- This is the piece that shuts a hydrant valve: it is pressed down on a seat and lifted off by a stem. Heights are from the seat's upper edge.
- Seat: 45 degree cone, 55 mm across at 0 and 50 mm across at 2.5 mm below.
- Stem: collar 26 mm across and 9 mm high, turning, with its domed end at 6 mm when shut.
- Above the collar comes a nut with an M30 x 1.5 thread. Its end stands at 15.5 mm and its shoulder at 27 mm, on a 1 mm lock plate with a 16 mm wide tab. The tab hangs down 6 mm at 18.1 mm from the axis and must find something to hold.
- Goes in through a 70 mm opening.
- Thrust up to 8.7 kN; seawater at 6.9 bar from below.
- 1,500 needed each year.

The disc must find its own centre and seal metal to metal, so it gets a 45 degree cone from 48 to 58 mm across. That overlaps the whole seat band, with some spare at both edges. The band's projected area is 412 mm², so the full thrust presses it with about 21 MPa.

I use phosphor bronze for seawater: a sand-cast blank, turned all over, with the cone ground to the seat.

A pocket threaded M30 x 1.5 runs down from the top at 26 mm to a flat floor at 6 mm, where the stem pushes. A 3 mm relief at the bottom lets the thread run out. Under the floor there is 13 mm of metal in the middle.

The boss round the pocket is 42 mm across, with two flats milled 36 mm apart and 10 mm down from the top. The lock plate's tab hangs against one of them with 0.1 mm of play. The 58 mm rim passes the opening easily.

The part in CadQuery (millimetres):

```python
"""Disc."""

import cadquery as cq

EDGE = 0.5
RELIEF = 3
RELIEF_OVER = 0.5
SEAT_D = 55
DISC_D, DISC_FOOT_D, DISC_POINT, DISC_RIM = 58, 48, -7, 7
DISC_BOSS_D, DISC_TOP, POCKET_M, POCKET_Z, FLATS, FLATS_H, BEARING_D = 42, 26, 30, 6, 36, 10, 34
DOME_FLAT = 14
DISC_FACE = [(DOME_FLAT, DISC_POINT), (DISC_FOOT_D, (DISC_FOOT_D - SEAT_D) / 2), (DISC_D, (DISC_D - SEAT_D) / 2)]
DISC_BACK = [(DISC_D, DISC_RIM - EDGE), (DISC_D - 2 * EDGE, DISC_RIM), (DISC_BOSS_D, DISC_RIM), (DISC_BOSS_D, DISC_TOP - 2), (BEARING_D, DISC_TOP)]


def turned(*corners):
    """A solid about z, from the corners (diameter, z) of its section."""
    return (
        cq.Workplane("XZ")
        .polyline([(d / 2, z) for d, z in corners])
        .close()
        .revolve(360, (0, 0, 0), (0, 1, 0))
    )


pocket = cq.Workplane("XY", origin=(0, 0, POCKET_Z)).circle(POCKET_M / 2).extrude(DISC_TOP)
relief = cq.Workplane("XY", origin=(0, 0, POCKET_Z)).circle((POCKET_M + RELIEF_OVER) / 2).extrude(RELIEF)
flats = (
    cq.Workplane("XY", origin=(0, 0, DISC_TOP))
    .rarray(FLATS + FLATS_H, 1, 2, 1)
    .rect(FLATS_H, DISC_D)
    .extrude(-FLATS_H)
)

disc = (
    turned((0, DISC_POINT), *DISC_FACE, *DISC_BACK, (0, DISC_TOP))
    .cut(pocket)
    .cut(relief)
    .cut(flats)
)

result = disc
```
